Stations on this servo motor shaft count from the motor's mounting face, negative toward the load. The output end is 22 h6 from -55 to -6, with an 8 x 7 x 32 key centred at -35 and an M6 thread; it takes 490 N across at the key, 196 N along, and 14.3 N m. Behind it come a 28 mm lip seal touching at -3, a 30 mm bore bearing from 5 to 21, a rotor with a 32 mm bore from 32.5 to 74.5, a 20 mm bore bearing from 78 to 92, a brake hub with a 17 mm bore from 107 to 125 that holds 10 N m through a 5 x 5 x 16 key, and an encoder on a 1:10 cone, 9 mm across at 135, drawn on by an M3 screw. The front bearing fixes the shaft axially. It turns at up to 3,000 rpm, and 10,000 are needed a year.

Everything behind the front bearing goes on from the tail, so the steps fall that way: 36, 32.1, 26, 20, 19.5, 17, 12, then the cone. Toward the load they fall from 36 to 30, 28 and 22.

The 36 mm collar is the stop for both the front bearing and the rotor. Circlip grooves hold both bearings and the brake hub. Reliefs 0.2 mm deep let the grinding wheel run up to the bearing and output shoulders.

C45 is turned from bar in two set-ups. The seats are ground, except the rotor's: that one is knurled to 32.1 mm, and its ridges grip the 32 mm bore. The model draws the knurl plain; a plain ground seat of that size would be far too tight. The seal track is induction hardened against the lip.

The keyways are the weakest places: 490 N at 16 mm and 14.3 N m give about 26 MPa on the output's 18 mm core, and 10 N m gives 32 MPa on the hub's 14 mm. There the key's straight 11 mm bears 1,180 N on 2 mm of height, or 53 MPa.

Both keyways are cut 0.5 mm past the shaft's nominal radius, the hub's to 9 mm from the axis. The hub's seat has a radius of 8.51, so a cut that stopped at the nominal 8.5 would leave a film 0.01 mm thick and 0.8 mm wide along its mouth.

The model, in CadQuery:

```python
"""Shaft."""

import math
import cadquery as cq

PITCH = {3: 0.5, 4: 0.7, 5: 0.8, 6: 1.0}
FRONT_BEARING, FRONT_BEARING_AT = (30, 62, 16), 5  # 6206
SEAL = (28, 47, 7)
KEEPER_AT = FRONT_BEARING_AT + FRONT_BEARING[2]
REAR_BEARING, REAR_BEARING_AT = (20, 47, 14), 78  # 6204
WAVE_AT = REAR_BEARING_AT + REAR_BEARING[2]
STACK = 38
STACK_AT = 34.5
CORE_BORE = 32
RING_T = 2
HUB_LENGTH, HUB_AT = 18, 107
SHAFT_D, SHAFT_END_AT, SHOULDER_AT = 22, -55, -6  # 22 h6 x 49
SHAFT_KEY, SHAFT_KEY_AT = (8, 7, 32, 4), -35  # DIN 6885 A: width, height, length, depth in the shaft
HUB_KEY = (5, 5, 16, 3)
END_TAP, TAIL_TAP = 16, 8  # depths of M6 and M3
COLLAR, REAR_COLLAR, BRAKE_NECK, HUB_SEAT, TAIL = 36, 26, 19.5, 17, 12
TAPER_D, TAPER, TAPER_AT, SHAFT_TAIL_AT = 9, 1 / 10, 135, 146  # the encoder's 1:10 cone
BEARING_FIT, KNURL_FIT, KEY_FIT, HUB_FIT = 0.01, 0.1, 0.02, 0.02  # all tight; the hub's keyway is 5 JS9
RELIEF = (2, 0.2)
CIRCLIPS = {  # DIN 471: thickness, groove, lug, width, plier hole, lug width, gap, length of shaft beyond the groove
    30: (1.5, 28.6, 5, 3.5, 2, 4, 4.2, 2.2),
    20: (1.2, 19, 4, 2.6, 2, 4, 3.6, 1.7),
    17: (1.0, 16.2, 3.8, 2.3, 1.7, 3.4, 3.3, 1.9),
}
CLIP_PLAY = 0.1
FRONT_CLIP_AT, REAR_CLIP_AT, HUB_CLIP_AT = FRONT_BEARING_AT - CIRCLIPS[30][0], WAVE_AT, HUB_AT + HUB_LENGTH
CLIP_GROOVES = {30: FRONT_CLIP_AT - CLIP_PLAY, 20: REAR_CLIP_AT, 17: HUB_CLIP_AT}  # where each begins


def lean(height, angle):
    return height * math.tan(math.radians(angle))


def section(points):
    """Half the section of a round piece, through corners (r, z)."""
    return cq.Workplane("XZ").polyline(points).close()


def ring(inside, outside, z0, z1):
    return cq.Workplane("XY", origin=(0, 0, z0)).circle(outside / 2).circle(inside / 2).extrude(z1 - z0)


def drill_depth(thread, depth):
    return depth + 1.5 * PITCH[thread]


def tapped_hole(thread, depth):
    """A blind thread, its core hole and the 140 degree drill point, from z = 0 downward."""
    core, bottom = (thread - PITCH[thread]) / 2, -drill_depth(thread, depth)
    profile = section([(0, 0), (thread / 2, 0), (thread / 2, -depth), (core, -depth), (core, bottom), (0, bottom - lean(core, 20))])
    return profile.revolve(360, (0, 0, 0), (0, 1, 0))


def shaft_steps():
    """The shaft from the drive end to the tail: diameter, and the station where that step ends."""
    return [(SHAFT_D - 0.01, SHOULDER_AT), (SEAL[0], CLIP_GROOVES[30] - CIRCLIPS[30][7]), (FRONT_BEARING[0] + BEARING_FIT, KEEPER_AT), (COLLAR, STACK_AT - RING_T),
            (CORE_BORE + KNURL_FIT, STACK_AT + STACK + RING_T + 1), (REAR_COLLAR, REAR_BEARING_AT), (REAR_BEARING[0] + BEARING_FIT, REAR_CLIP_AT + CIRCLIPS[20][0] + CLIP_PLAY + CIRCLIPS[20][7]),
            (BRAKE_NECK, HUB_AT), (HUB_SEAT + HUB_FIT, HUB_CLIP_AT + CIRCLIPS[17][0] + CLIP_PLAY + CIRCLIPS[17][7]), (TAIL, TAPER_AT)]


def shaft_corners():
    """Its outline (r, z), each step with a lead-in chamfer."""
    steps, corners, start = shaft_steps(), [], SHAFT_END_AT
    for k, (d, end) in enumerate(steps):
        before, after = steps[k - 1][0] if k else 0, steps[k + 1][0] if k + 1 < len(steps) else TAPER_D
        first, last = (min(0.5, (d - other) / 2) for other in (before, after))
        corners += [(d / 2 - first, start), (d / 2, start + first)] if first > 0 else [(d / 2, start)]
        corners += [(d / 2, end - last), (d / 2 - last, end)] if last > 0 else [(d / 2, end)]
        start = end
    corners += [(TAPER_D / 2, TAPER_AT), ((TAPER_D - TAPER * (SHAFT_TAIL_AT - TAPER_AT)) / 2, SHAFT_TAIL_AT)]
    return [p for p, q in zip(corners, [(0, 0)] + corners) if math.dist(p, q) > 1e-6]


def shaft_grooves():
    """Floor diameter, start and end of the circlips' grooves and the grinding reliefs."""
    width, depth = RELIEF
    clips = [(CIRCLIPS[d][1], at, at + CIRCLIPS[d][0] + CLIP_PLAY) for d, at in CLIP_GROOVES.items()]
    return clips + [(SHAFT_D - 2 * depth, SHOULDER_AT - width, SHOULDER_AT), (FRONT_BEARING[0] - 2 * depth, KEEPER_AT - width, KEEPER_AT), (REAR_BEARING[0] - 2 * depth, REAR_BEARING_AT, REAR_BEARING_AT + width)]


KEYWAYS = [(SHAFT_KEY, SHAFT_D, SHAFT_KEY_AT), (HUB_KEY, HUB_SEAT, HUB_AT + HUB_LENGTH / 2)]

shaft = section([(0, SHAFT_END_AT), *shaft_corners(), (0, SHAFT_TAIL_AT)]).revolve(360, (0, 0, 0), (0, 1, 0))
for floor, start, end in shaft_grooves():
    shaft = shaft.cut(ring(floor, 2 * COLLAR, start, end))
for (width, _, length, depth), d, at in KEYWAYS:
    keyway = (
        cq.Workplane("ZX", origin=(0, d / 2 - depth, at))
        .slot2D(length, width - KEY_FIT)
        .extrude(depth + 0.5)  # out past the hub's seat, which is over its nominal size
    )
    shaft = shaft.cut(keyway)
shaft = shaft.cut(tapped_hole(6, END_TAP).rotate((0, 0, 0), (1, 0, 0), 180).translate((0, 0, SHAFT_END_AT)))
shaft = shaft.cut(tapped_hole(3, TAIL_TAP).translate((0, 0, SHAFT_TAIL_AT)))

result = shaft
```
